Needed: the rear end of a servo motor, 10,000 a year. It supports the rear bearing and presents a face for an encoder. Distances run back from its joint with the frame.

- Frame: 100 mm square with hollow corners; bore 93 H6, 6 mm deep, sealed by an O-ring of 1.5 mm cord; four M4 × 12 cap screws at ±29, ±46 mm, put in after the bracket is in place.
- Bearing: 40 mm outside, 12 mm wide, rear face at 10 mm. Its outer ring must slide as the shaft warms but not creep round. A wave washer, 33.2 × 39.6 mm and 1.9 mm high when working, presses behind it.
- Bearing load: 345 N across.
- A drive hub on the shaft swings 29.5 mm across, from 16 to 29 mm. It is already fitted when the bracket goes on.
- Encoder: face at 33 mm, pilot 75 H7, four M5 on a 100 mm circle at 45°. Until it is fitted, a 75 × 7 mm end cap sits in the pilot, below the face.

The frame screws settle the shape. They are 16 mm long with their heads and must enter between the joint plate and the encoder flange. I leave a waist 82 mm across with about 21 mm between the two, so the screws slip in from above and below.

A380 die casting with two slides forms that waist directly. The flat pads left at its sides are cored out from behind to even the walls.

The bearing hub hangs on a 4 mm web. Its seat is a sliding fit with a groove for an O-ring, which grips the outer ring against creep. The seat's floor lies 1.9 mm behind the bearing, the washer's working height. The hole through it is 31 mm, so the bracket passes over the 29.5 mm drive hub.

The pilot is 7.3 mm deep, which puts the end cap 0.3 mm below the face. Seats, pilot and joint face are turned.

The part in build123d (millimetres):

```python
"""Rear bracket, with z = 0 on its joint with the frame and y up.

z points into the frame, so distances back from the joint are negative.
A station (_AT) is counted from the motor's mounting face, 128 in front of the joint.
"""

import functools
import math
from build123d import *

DRAFT = 1  # outer faces of castings and mouldings
CORE_DRAFT = 2.5  # inner faces of castings
STOCK = 0.5  # on cast faces that are machined
LEAD_IN = 0.5  # chamfer on spigots, seats and shaft steps
SEAT_PLAY = 0.01  # off the diameter of a bracket's spigot, a push fit that centres the rotor in the stator
ROOT_R = 1.5  # inside corners of castings
CLEARANCE = {4: 4.5}
FLANGE = 100
FLANGE_T = 10
FLANGE_CORNER_D = 135
FRAME_L = 118
FRAME_AT = -FLANGE_T
RELIEF = 33.2  # from the middle to the walls of the corner reliefs
RELIEF_R = 7.5
EDGE_R = 0.8
REAR_SEAT_D = 93
SEAT_L = 5.5  # length of the brackets' spigots
BRACKET_SCREW_X = 29
BRACKET_SCREW_Y = 46
BRACKET_GRIP = 4.8  # metal under each head
HEAD_POCKET_W = 9
CORD_GROOVE_W = 2.1
CORD_GROOVE_DEPTH = 1.15
CORD_GROOVE_FROM = 1.5
REAR_BEARING = (17, 40, 12, 24.4)  # 6203
REAR_BEARING_AT = -138
REAR_SEAT_PLAY = 0.01  # H6: the outer ring slides as the shaft warms, and an O-ring keeps it from creeping round
WEB_T = 4
RIB_T = 3
RIBS = 6
SPIGOT_WALL = 4
BOSS_PCD = 60
CUP_SCREWS = 3  # bosses on the front bracket's hub; this one has none
WAVE_WASHER = (33.2, 39.6, 0.5, 1.9)  # bore, outside, sheet, working height; free it is 3.55 high, and presses with 70 N
REAR_AT = FRAME_AT - FRAME_L
REAR_L = 33
REAR_PLATE_T = 6  # in the middle; the slides' draft thins it toward top and bottom
REAR_FLANGE = 87
REAR_FLANGE_T = 6
REAR_CORNER_D = 110
WAIST_D = 82
WAIST_BLEND_R = 4
PAD_H = 60.6
PAD_BLEND_R = 3
PAD_EDGE_R = 1
REAR_HUB_D = 47.5
REAR_HUB_Z = 3
REAR_WEB_Z = -11.5
REAR_HOLE_D = 31
PAD_WALL = 2.6  # round the cores in the pads
PAD_CORE_FLOOR = -4
PAD_CORE_FROM = 17  # above and below the axis
ENCODER_PILOT_D = 75  # H7, for an 85 mm square machine-tool encoder
ENCODER_PILOT_DEPTH = 7.3  # the end cap ends just under the flange's face
ENCODER_PCD = 100  # four M5
ON_BASE = (Align.CENTER, Align.CENTER, Align.MIN)
FROM_TOP = (Align.CENTER, Align.CENTER, Align.MAX)
BRACKET_SCREWS = [(sx * BRACKET_SCREW_X, sy * BRACKET_SCREW_Y) for sx, sy in ((1, 1), (-1, 1), (-1, -1), (1, -1))]


def slope(angle):
    return math.tan(math.radians(angle))


def polar(radius, angle):
    return radius * math.cos(math.radians(angle)), radius * math.sin(math.radians(angle))


def swung(point, angle):
    """A point of the plane, turned about the origin."""
    c, s = polar(1, angle)
    return point[0] * c - point[1] * s, point[0] * s + point[1] * c


def outline(corners, plane=Plane.XY):
    """A face through corners (x, y) or (x, y, radius)."""
    with BuildSketch(plane) as sketch:
        with BuildLine():
            Polyline(*[corner[:2] for corner in corners], close=True)
        make_face()
        for radius in {corner[2] for corner in corners if len(corner) == 3}:
            places = [corner[:2] for corner in corners if corner[2:] == (radius,)]
            fillet([v for v in sketch.vertices() if any(math.dist((v.X, v.Y), place) < 1e-4 for place in places)], radius)
    return sketch.sketch


def section(corners):
    """Half the section of a round piece, through corners (r, z) or (r, z, radius)."""
    return outline(corners, Plane.XZ)


def clipped_square(side, corner_d, z):
    with BuildSketch(Plane.XY.offset(z)) as sketch:
        Rectangle(side, side)
        Circle(corner_d / 2, mode=Mode.INTERSECT)
        fillet(sketch.vertices(), 2)
    return sketch.sketch


def body_outline():
    """The square with hollow corners that frame and rear bracket share."""
    half = FLANGE / 2
    corner = [(half, RELIEF, EDGE_R), (RELIEF, RELIEF, RELIEF_R), (RELIEF, half, EDGE_R)]
    return [(*swung(point, turn), point[2]) for turn in (0, 90, 180, 270) for point in corner]


def spigot(seat_d, face, way):
    """A bracket's spigot with its O-ring groove, from the joint face to its end; way is 1 or -1 along z."""
    r, floor = (seat_d - SEAT_PLAY) / 2, seat_d / 2 - CORD_GROOVE_DEPTH
    near, far = CORD_GROOVE_FROM, CORD_GROOVE_FROM + CORD_GROOVE_W
    steps = [(r, 0), (r, near), (floor, near), (floor, far), (r, far), (r, SEAT_L - LEAD_IN), (r - LEAD_IN, SEAT_L)]
    return [(radius, face + way * along) for radius, along in steps]


def mouth(d, face, way, size=LEAD_IN):
    """The chamfered mouth of a bore that runs from face along way."""
    return [(d / 2 + size, face), (d / 2, face + way * size)]


def head_pockets(z, depth, taper=0):
    """U-shaped pockets for the bracket screws' heads, open to top and bottom, from their floor at z."""
    with BuildPart() as pockets:
        with BuildSketch(Plane.XY.offset(z)):
            with Locations(*[(x, y + math.copysign(HEAD_POCKET_W / 2, y)) for x, y in BRACKET_SCREWS]):
                SlotCenterToCenter(HEAD_POCKET_W, HEAD_POCKET_W - 0.4, rotation=90)
        extrude(amount=depth, taper=-taper)
    return pockets.part


def cored(sketch, depth, draft=CORE_DRAFT, radius=1):
    """Drafted pockets with rounded floors, sunk from the faces of a level sketch; depth is signed along z."""
    with BuildPart() as pockets:
        for face in sketch.faces():
            extrude(face if face.normal_at().Z * depth > 0 else -face, amount=abs(depth), taper=draft)
        fillet(pockets.edges().group_by(Axis.Z)[-1 if depth > 0 else 0], radius)
    return pockets.part


def bays(inner, outer, z, boss_r=0):
    """The openings between the ribs that tie a bearing hub to the rim."""
    with BuildSketch(Plane.XY.offset(z)) as sketch:
        Circle(outer)
        Circle(inner, mode=Mode.SUBTRACT)
        with PolarLocations(BOSS_PCD / 2, RIBS):
            Rectangle(outer, RIB_T, mode=Mode.SUBTRACT)
        if boss_r:
            with PolarLocations(BOSS_PCD / 2, CUP_SCREWS):
                Circle(boss_r, mode=Mode.SUBTRACT)
        fillet(sketch.vertices().filter_by(lambda v: abs(v.Y) > 0.01), 1.6)
    return sketch.sketch


def plate_back(side):
    """The drafted plane of the rear bracket's plate that the upper (1) or lower (-1) slide leaves."""
    return Plane((0, 0, -REAR_PLATE_T), x_dir=(1, 0, 0), z_dir=(0, -side * slope(DRAFT), 1))


def flange_front(side):
    """The drafted plane of the encoder flange that the same slide leaves."""
    return Plane((0, side * PAD_H / 2, REAR_FLANGE_T - REAR_L), x_dir=(1, 0, 0), z_dir=(0, side * slope(DRAFT), 1))


def waist_notch():
    """What the upper slide takes out of the rear bracket: it leaves the round waist, the pads and the blend."""
    with BuildPart() as notch:
        with BuildSketch(Plane.XY.offset(-REAR_L)) as profile:
            with Locations((0, PAD_H / 2)):
                Rectangle(FLANGE, FLANGE / 2, align=(Align.CENTER, Align.MIN))
            Circle(WAIST_D / 2, mode=Mode.SUBTRACT)
            fillet(profile.vertices().filter_by(lambda v: abs(v.X) < WAIST_D / 2), PAD_BLEND_R)
        extrude(amount=REAR_L)
        split(bisect_by=flange_front(1), keep=Keep.TOP)
        end = notch.faces().sort_by(Axis.Z)[0]
        fillet(end.edges().filter_by(lambda e: abs(e.center().X) < FLANGE / 2 - 1 and e.center().Y < FLANGE / 2), WAIST_BLEND_R)
    return notch.part


def rear_half():
    """The upper half of the rear bracket's outside: plate, waist, pads and encoder flange."""
    back = -REAR_L - STOCK
    with BuildPart() as plate:
        extrude(outline(body_outline(), Plane.XY.offset(-REAR_PLATE_T)), amount=REAR_PLATE_T + STOCK, dir=(0, 0, 1), taper=DRAFT)
        split(bisect_by=plate_back(1), keep=Keep.TOP)
    with BuildPart() as half:
        extrude(clipped_square(REAR_FLANGE, REAR_CORNER_D, back), amount=-back - 2, taper=-DRAFT)
        add(waist_notch(), mode=Mode.SUBTRACT)
        pad_top = half.edges().filter_by(lambda e: abs(e.center().Y - PAD_H / 2) < 0.01 and abs(e.center().X) > REAR_FLANGE / 2)
        fillet(pad_top.sort_by(SortBy.LENGTH)[-2:], PAD_EDGE_R)
        add(plate.part)
        split(bisect_by=Plane.XZ, keep=Keep.BOTTOM)
        step = half.faces().filter_by(plate_back(1)).sort_by(SortBy.AREA)[-1]
        inside = REAR_FLANGE / 2 + 1
        fillet(step.edges().filter_by(lambda e: all(max(abs(v.X), v.Y) < inside and min(abs(v.X), v.Y) < RELIEF - 1 for v in e.vertices())), ROOT_R)
    return half.part


@functools.cache
def rear_casting():
    """The rear bracket as it leaves the die, whose two slides form the waist."""
    lean, back, rim_end, hub_end = slope(CORE_DRAFT), -REAR_L - STOCK, SEAT_L + STOCK, REAR_HUB_Z + STOCK
    rim, room, web_back = REAR_SEAT_D / 2 - SPIGOT_WALL, WAIST_D / 2 - RIB_T, REAR_WEB_Z - WEB_T
    bore, seat_floor, hole = REAR_BEARING[1] / 2 - STOCK, REAR_SEAT_FLOOR + STOCK, REAR_HOLE_D / 2 - STOCK
    pilot = ENCODER_PILOT_D / 2 - STOCK
    with BuildPart() as casting:
        add(rear_half())
        mirror(about=Plane.XZ)
        add(head_pockets(-BRACKET_GRIP, -1), mode=Mode.SUBTRACT)
        root = REAR_SEAT_D / 2 + STOCK + 0.3  # the spigot
        revolve(section([(0, 0), (root + 1, 0), (root + 1, STOCK), (root, STOCK, 0.6), (root - SEAT_L * lean, rim_end), (0, rim_end)]), Axis.Z)
        revolve(section([  # the room round the bearing hub, the seat and the encoder's recess
            (0, rim_end), (rim + rim_end * lean, rim_end), (rim, -1, ROOT_R), (REAR_HUB_D / 2, -1, 0.8), (REAR_HUB_D / 2 - (hub_end + 1) * lean, hub_end),
            (bore, hub_end), (bore - (hub_end - seat_floor) * lean, seat_floor, 0.8), (hole, seat_floor), (hole - 0.2, web_back),
            (pilot - (web_back - back) * lean, web_back, ROOT_R), (pilot, back), (0, back),
        ]), Axis.Z, mode=Mode.SUBTRACT)
        add(cored(bays(REAR_HUB_D / 2 + 0.9, room, -1), REAR_WEB_Z + 1), mode=Mode.SUBTRACT)
        with BuildSketch(Plane.XY.offset(back)) as pads:  # cores in the pads
            Rectangle(REAR_FLANGE - 2 * PAD_WALL, PAD_H - 2 * PAD_WALL)
            Circle(ENCODER_PILOT_D / 2 + PAD_WALL, mode=Mode.SUBTRACT)
            Rectangle(FLANGE, 2 * PAD_CORE_FROM, mode=Mode.SUBTRACT)
            fillet(pads.vertices(), 1.6)
        add(cored(pads.sketch, PAD_CORE_FLOOR - back, 1.2, 0.6), mode=Mode.SUBTRACT)
    return casting.part


REAR_SEAT_FLOOR = REAR_BEARING_AT - REAR_AT - WAVE_WASHER[3]
REAR_JOINT = [(FLANGE_CORNER_D / 2 - 5, 0), *spigot(REAR_SEAT_D, 0, 1)]
REAR_BORE = REAR_BEARING[1] + REAR_SEAT_PLAY
CREEP_RING_Z = REAR_BEARING_AT - REAR_AT + REAR_BEARING[2] / 2
CREEP_GROOVE = [(REAR_BORE / 2 + out * CORD_GROOVE_DEPTH, CREEP_RING_Z + side * CORD_GROOVE_W / 2) for out, side in ((0, 1), (1, 1), (1, -1), (0, -1))]
REAR_SEAT = [*mouth(REAR_BORE, REAR_HUB_Z, -1), *CREEP_GROOVE, (REAR_BORE / 2, REAR_SEAT_FLOOR), (REAR_HOLE_D / 2, REAR_SEAT_FLOOR), (REAR_HOLE_D / 2, REAR_WEB_Z - WEB_T - 1)]
REAR_PILOT = [*mouth(ENCODER_PILOT_D, -REAR_L, 1), (ENCODER_PILOT_D / 2, ENCODER_PILOT_DEPTH - REAR_L), (ENCODER_PILOT_D / 2 - 2, ENCODER_PILOT_DEPTH - REAR_L)]

hub = [(WAIST_D / 3, SEAT_L), (WAIST_D / 3, REAR_HUB_Z)]
with BuildPart() as bracket:
    add(rear_casting())
    revolve(section([(REAR_JOINT[0][0], -REAR_L), *REAR_JOINT, *hub, *REAR_SEAT, *REAR_PILOT[::-1]]), Axis.Z, mode=Mode.INTERSECT)
    with Locations(*BRACKET_SCREWS):
        Cylinder(CLEARANCE[4] / 2, REAR_PLATE_T, align=FROM_TOP, mode=Mode.SUBTRACT)
    with Locations((0, 0, -REAR_L)), PolarLocations(ENCODER_PCD / 2, 4, 45):
        Cylinder(5 / 2, REAR_FLANGE_T + 2, align=ON_BASE, mode=Mode.SUBTRACT)

result = bracket.part
```
